A spur pinion sits on a Ø35 motor shaft and is driven by a key. This part, with one M12 countersunk screw (head Ø26.9, 90°) in the shaft's end, clamps the pinion against the shaft's shoulder. It rests on the floor of a recess in the pinion, Ø47 and 7 mm deep. The shaft ends 1 mm below that floor.

A fixed steel face lies 11 mm from the floor, and neither this part nor the screw may touch it. Spur teeth give no thrust, so the screw's own tension is the load. It runs in grease at up to 3,000 rpm. 300 a year are needed.

Only 11 mm is available for washer and screw head together, so the head has to sink into the washer. A 90° head of Ø26.9 over a 13.5 mm hole goes (26.9 − 13.5) / 2 = 6.7 mm deep. With a thickness of 8 mm, 1.3 mm of straight hole remains under the cone, and 3 mm stays free to the fixed face.

The outside is Ø46. That drops into the Ø47 recess and bears on the pinion all round the shaft. Since the shaft ends below the recess floor, the washer presses on the pinion and not on the shaft. It is a plain turned piece in C45, with its outer edges broken by 0.5 mm.

The part in build123d (millimetres):

```python
"""Swivel washer."""

import math
from dataclasses import dataclass
from build123d import *

DRAFT = 1.5
STOCK = 3  # on cast faces that are machined
LEAD_IN = 1
CUTTER_R = 10  # corners of milled flats
BACKLASH = 0.04  # off each gear; mates are lapped together after hardening, a step that is left out
THREADS = {3: (0.5, 3.4, 6.5, 5.5, 2.5), 4: (0.7, 4.5, 8, 7, 3), 5: (0.8, 5.5, 10, 8.5, 4), 6: (1, 6.6, 11, 10, 5), 8: (1.25, 9, 15, 13, 6),
           10: (1.5, 11, 18, 16, 8), 12: (1.75, 13.5, 20, 18, 10), 16: (2, 17.5, 26, 24, 14), 20: (2.5, 22, 33, 30, 17), 24: (3, 26, 40, 36, 19)}
KEYS = {5: (5, 3, 2.3), 8: (7, 4, 3.3), 10: (8, 5, 3.3)}  # DIN 6885, by width: height, depth in the shaft, depth in the hub


@dataclass(frozen=True)
class Motor:
    """An AC servo motor. Its flange lies on z = 0, the shaft points to +z."""
    square: float
    flange: float
    spigot: float
    bolt_circle: float
    bolt: int
    shaft: float
    shaft_length: float
    key: int
    stator: float  # lengths from the flange to the end of each section
    brake: float
    encoder: float
    side_plug: bool  # the power plug points across the motor, else to its rear
    plug: tuple  # thread, diameter, length
    draw_bolt: int  # thread in the shaft's end


MAIN_MOTOR = Motor(176, 20, 114.3, 200, 12, 35, 70, 10, 200, 255, 300, True, (40, 50, 64), 12)
SWIVEL_WASHER, SWIVEL_SCREW = (46, 8), (30, 26.9)  # diameter, thickness; length, countersunk head
SHAFT_KEY = 5
MITRE_MODULE = 2.5
SLOPE = math.tan(math.radians(DRAFT))
WAYS = {"+x": ((0, 1, 0), (1, 0, 0)), "-x": ((0, 1, 0), (-1, 0, 0)), "+y": ((1, 0, 0), (0, 1, 0)), "-y": ((1, 0, 0), (0, -1, 0)), "+z": ((1, 0, 0), (0, 0, 1)), "-z": ((1, 0, 0), (0, 0, -1))}


def facing(way, x=0, y=0, z=0, turn=0):
    """The plane through a point that looks one way, turned about its normal."""
    return Plane(Plane((x, y, z), *WAYS[way]).location * Rot(0, 0, turn))


def moved(plane, x=0, y=0, z=0, flip=False):
    return Plane(plane.location * Pos(x, y, z) * Rot(180 * flip, 0, 0))


def polar(radius, angle):
    return radius * math.cos(math.radians(angle)), radius * math.sin(math.radians(angle))


def pair_of(pitch):
    return [(-pitch / 2, 0), (pitch / 2, 0)]


def chamfered(points):
    """A closed profile whose corners (x, y, size) are broken."""
    out = []
    for before, (x, y, *size), after in zip(points[-1:] + points[:-1], points, points[1:] + points[:1]):
        ways = [(Vector(p[0] - x, p[1] - y)).normalized() * size[0] for p in (before, after)] if any(size) else [Vector()]
        out += [(x + w.X, y + w.Y) for w in ways]
    return out


def joined(arcs):
    """The face inside arcs (start, middle, end) that straight lines join; its normal is +z."""
    edges = []
    for (a, middle, b), following in zip(arcs, arcs[1:] + arcs[:1]):
        if (a - b).length > 1e-6:
            edges.append(Edge.make_three_point_arc(a, middle, b))
        edges.append(Edge.make_line(b, following[0]))
    face = Face(Wire(edges))
    return face if face.normal_at().Z > 0 else -face


def rounded(points):
    """A polygon whose corners (x, y, radius) are rounded."""
    arcs = []
    for before, (x, y, *radius), after in zip(points[-1:] + points[:-1], points, points[1:] + points[:1]):
        at, r = Vector(x, y), radius[0] if radius else 0
        u, v = (Vector(*before[:2]) - at).normalized(), (Vector(*after[:2]) - at).normalized()
        half = math.radians(u.get_angle(v)) / 2
        arcs.append((at + u * (r / math.tan(half)), at + (u + v).normalized() * (r / math.sin(half) - r), at + v * (r / math.tan(half))) if r else (at, at, at))
    return joined(arcs)


def tangent(a, b):
    """Angle of the outward normal of the line that runs from circle a to circle b."""
    return math.degrees(math.atan2(b[1] - a[1], b[0] - a[0]) - math.acos((a[2] - b[2]) / math.dist(a[:2], b[:2])))


def belt(circles, inset=0):
    """The outline that runs anticlockwise round circles (x, y, radius); a negative radius is a hollow."""
    arcs = []
    for before, (x, y, r), after in zip(circles[-1:] + circles[:-1], circles, circles[1:] + circles[:1]):
        start, end = tangent(before, (x, y, r)), tangent((x, y, r), after)
        sweep = (end - start) % 360 if r > 0 else -((start - end) % 360)
        arcs.append(tuple(Vector(x, y) + Vector(*polar(r - inset, start + sweep * f)) for f in (0, 0.5, 1)))
    return joined(arcs)


def oblong(x0, x1, y0, y1, radius=0):
    return rounded([(x0, y0, radius), (x1, y0, radius), (x1, y1, radius), (x0, y1, radius)])


def centred(length, width, radius=0):
    return oblong(-length / 2, length / 2, -width / 2, width / 2, radius)


def disc(radius, x=0, y=0):
    return Face(Wire.make_circle(radius, Plane((x, y, 0))))


def prism(face, plane, start, end, mode=Mode.ADD):
    extrude(plane.offset(start) * face, end - start, dir=plane.z_dir, mode=mode)


def revolved(face, plane=Plane.XY, mode=Mode.ADD):
    """Turns a section (radius, height) about the plane's normal."""
    revolve(plane.location * Rot(90, 0, 0) * face, Axis(plane.origin, plane.z_dir), mode=mode)


def turned(profile, plane=Plane.XY, mode=Mode.ADD):
    revolved(rounded(chamfered(profile)), plane, mode)


def barrel(diameter, plane, start, end, mode=Mode.ADD):
    prism(disc(diameter / 2), plane, start, end, mode)


def cutter(profile, plane=Plane.XY):
    """The room that a turning tool of this section clears."""
    return Solid.revolve(plane.location * Rot(90, 0, 0) * rounded(profile), 360, Axis(plane.origin, plane.z_dir))


@dataclass(frozen=True)
class Pad:
    """A faced ring."""
    plane: Plane
    outer: float
    inner: float = 0
    stock: float = STOCK

    def rooms(self):
        return [cutter([(self.inner / 2, 0), (self.outer / 2, 0), (self.outer / 2, self.stock + 1), (self.inner / 2, self.stock + 1)], self.plane)]


@dataclass(frozen=True)
class Flat:
    """A faced oblong."""
    plane: Plane
    length: float
    width: float
    stock: float = STOCK

    def rooms(self):
        return [Solid.extrude(self.plane * centred(self.length, self.width, CUTTER_R), self.plane.z_dir * (self.stock + 1))]


@dataclass(frozen=True)
class Spigot:
    """A faced ring round a spigot with a lead-in."""
    plane: Plane
    outer: float
    d: float
    height: float

    def rooms(self):
        r, top = self.d / 2, self.height + STOCK + 1
        return [cutter([(r, 0), (self.outer / 2, 0), (self.outer / 2, top), (r - LEAD_IN, top), (r - LEAD_IN, self.height), (r, self.height - LEAD_IN)], self.plane)]


@dataclass(frozen=True)
class Seat:
    """An H7 bore with a lead-in; rough is the hole that it starts from."""
    plane: Plane
    d: float
    depth: float
    rough: float = 0
    lead: float = LEAD_IN

    def rooms(self):
        r = self.d / 2
        return [cutter([(0, -self.depth), (r, -self.depth), *([(r, -self.lead)] if self.lead else []), (r + self.lead, 0), (0, 0)], self.plane)]


@dataclass(frozen=True)
class Slot:
    """A blind slot with round ends, along the plane's x."""
    plane: Plane
    length: float
    width: float
    depth: float

    def mouth(self):
        return self.plane * belt([(*centre, self.width / 2) for centre in pair_of(self.length - self.width)])

    def rooms(self):
        return [Solid.extrude(self.mouth(), self.plane.z_dir * -self.depth)]


@dataclass(frozen=True)
class BackFaces:
    """Seats for a ring of screw heads, cut from the rim by a disc cutter."""
    plane: Plane
    points: list
    seat: float
    cutter: float
    width: float = 4

    def centres(self):
        return [Vector(p) + Vector(p).normalized() * (self.cutter - self.seat) / 2 for p in self.points]

    def rooms(self):
        return [Solid.make_cylinder(self.cutter / 2, self.width, moved(self.plane, c.X, c.Y)) for c in self.centres()]


@dataclass(frozen=True)
class Holes:
    """Drilled holes; depth is that of the full diameter."""
    plane: Plane
    points: list
    d: float
    depth: float
    through: bool = False
    thread: tuple = ()  # diameter, pitch, depth
    spot: tuple = ()  # diameter, depth below the plane, metal above it
    reamed: bool = False

    def places(self, lift=0):
        return [self.plane.location * Pos(x, y, lift) for x, y in self.points]

    def rooms(self):
        r, top = self.d / 2, self.spot[2] if self.spot else 0
        mouth, level = ([(self.spot[0] / 2, top), (self.spot[0] / 2, -self.spot[1])], -self.spot[1]) if self.spot else ([], top)
        if self.thread:
            major, _, length = self.thread
            wall = [(major / 2, level), (major / 2, -length)] + ([(r, -length), (r, -self.depth)] if length < self.depth else [])
        else:
            wall = [(r, level), (r, -self.depth)]
        drill = cutter([(0, top), *mouth, *wall, (0, -self.depth - (0 if self.through else 0.6 * r))])
        return [place * drill for place in self.places()]


def machine(*features):
    """Mills the faces, then bores, then drills."""
    for kinds in ((Pad, Flat, Spigot, BackFaces), Seat, (Slot, Holes)):
        rooms = [room for feature in features if isinstance(feature, kinds) for room in feature.rooms()]
        if rooms:
            add(rooms, mode=Mode.SUBTRACT)


def keyway(bore, key, start, end):
    """A DIN 6885 keyway through a hub, on +x."""
    prism(oblong(0, bore / 2 + KEYS[key][2], -key / 2, key / 2), Plane.XY, start, end, Mode.SUBTRACT)


def keyseat(diameter, key, length, z):
    """A DIN 6885 keyseat in a shaft, on +x."""
    with BuildSketch(facing("+x", diameter / 2 - KEYS[key][1], 0, z)) as slot:
        SlotOverall(length, key, rotation=90)
    extrude(slot.sketch, key, mode=Mode.SUBTRACT)


def level(low, high, reach=600):
    """A slab across y that thins from the parting, so that its level faces draw."""
    return rounded([(0, low), (reach, low + reach * SLOPE * 0.7), (reach, high - reach * SLOPE * 0.7), (0, high), (-reach, high - reach * SLOPE * 0.7), (-reach, low + reach * SLOPE * 0.7)])


PRESSURE_ANGLE = math.radians(20)


def flank(module, pitch_r, radius):
    """Half the angle that an involute tooth takes up at a radius."""
    def involute(angle):
        return math.tan(angle) - angle
    return (math.pi * module / 2 - BACKLASH) / (2 * pitch_r) + involute(PRESSURE_ANGLE) - involute(math.acos(min(1, pitch_r * math.cos(PRESSURE_ANGLE) / radius)))


def spur_teeth(module, teeth, start, end):
    pitch_r = module * teeth / 2
    root_r, half_pitch = pitch_r - 1.25 * module, math.pi / teeth
    radii = [root_r, pitch_r, pitch_r + 1.2 * module]
    flanks = [tuple(Vector(*polar(r, math.degrees(2 * k * half_pitch + side * flank(module, pitch_r, r)))) for r in radii[::-side]) for k in range(teeth) for side in (-1, 1)]
    prism(Face(disc(pitch_r + 2 * module).outer_wire(), [joined(flanks).outer_wire()]), Plane.XY, start, end, Mode.SUBTRACT)


def mitre_point(teeth, across, height):
    """A point at the heel of a mitre gear whose apex is the origin; height is taken from the pitch cone."""
    r = MITRE_MODULE * teeth / 2
    return Vector(r + height / math.sqrt(2), across, r - height / math.sqrt(2))


def mitre_flank(teeth):
    """Root, pitch point and tip of one side of a gap on +x, from the spur gear on the back cone."""
    cone = MITRE_MODULE * teeth / math.sqrt(2)
    radii = [cone + MITRE_MODULE * h for h in (-1, 0, 1.1)]
    angles = [math.pi * MITRE_MODULE / 2 / cone - flank(MITRE_MODULE, cone, r) for r in radii]
    return [(r * math.sin(a), r * math.cos(a) - cone) for r, a in zip(radii, angles)]


def mitre_toe(mitre):
    """How large the teeth are at their inner end, as a fraction of their size at the heel."""
    return 1 - mitre[1] * math.sqrt(2) / (MITRE_MODULE * mitre[0])


def mitre_teeth(mitre):
    teeth = mitre[0]

    def section(size):
        left, right = ([mitre_point(teeth, side * u, v) * size for u, v in mitre_flank(teeth)] for side in (-1, 1))
        return Wire([Edge.make_three_point_arc(*left), Edge.make_line(left[2], right[2]), Edge.make_three_point_arc(*right[::-1]), Edge.make_line(right[0], left[0])])
    gap = Solid.make_loft([section(mitre_toe(mitre) - 0.02), section(1.02)], ruled=True)
    add([Rot(0, 0, 360 * (k + 0.5) / teeth) * gap for k in range(teeth)], mode=Mode.SUBTRACT)


@dataclass(frozen=True)
class Blank:
    """A turned piece: its section (radius, z, chamfer), and what is cut into it afterwards."""
    profile: list
    spur: tuple = ()  # module, teeth, from, to
    mitre: tuple = ()
    keyway: tuple = ()  # bore, width
    keyseats: tuple = ()  # diameter, length, z
    holes: tuple = ()
    groove: tuple = ()  # in the bore: diameter, z, width


def finished(blank):
    """Turns a blank, then cuts its teeth, keyways and holes."""
    low, high = min(p[1] for p in blank.profile), max(p[1] for p in blank.profile)
    turned(blank.profile)
    if blank.groove:
        diameter, z, width = blank.groove
        barrel(diameter, Plane.XY, z, z + width, Mode.SUBTRACT)
    if blank.spur:
        spur_teeth(*blank.spur)
    if blank.mitre:
        mitre_teeth(blank.mitre)
    if blank.keyway:
        keyway(*blank.keyway, low, high)
    for diameter, length, z in blank.keyseats:
        keyseat(diameter, SHAFT_KEY, length, z)
    if blank.holes:
        machine(*blank.holes)


SINK = (SWIVEL_SCREW[1] - THREADS[MAIN_MOTOR.draw_bolt][1]) / 2
SWIVEL_DISC = Blank([(THREADS[MAIN_MOTOR.draw_bolt][1] / 2, 0), (SWIVEL_WASHER[0] / 2, 0, 0.5), (SWIVEL_WASHER[0] / 2, SWIVEL_WASHER[1], 0.5), (THREADS[MAIN_MOTOR.draw_bolt][1] / 2, SWIVEL_WASHER[1], SINK)])


def wall(plane, length, height, t):
    """A flange bent up at a radius of one thickness; the plane's origin is its outer corner, and x points inward."""
    with BuildSketch() as section:
        with BuildLine():
            RadiusArc((2 * t, 0), (0, 2 * t), 2 * t)
            Polyline((0, 2 * t), (0, height), (t, height), (t, 2 * t))
            RadiusArc((t, 2 * t), (2 * t, t), -t)
            Line((2 * t, t), (2 * t, 0))
        make_face()
    prism(section.face(), Plane(plane.origin, plane.x_dir, plane.x_dir.cross(plane.z_dir)), -length / 2, length / 2)


with BuildPart() as washer:
    finished(SWIVEL_DISC)

result = washer.part
```
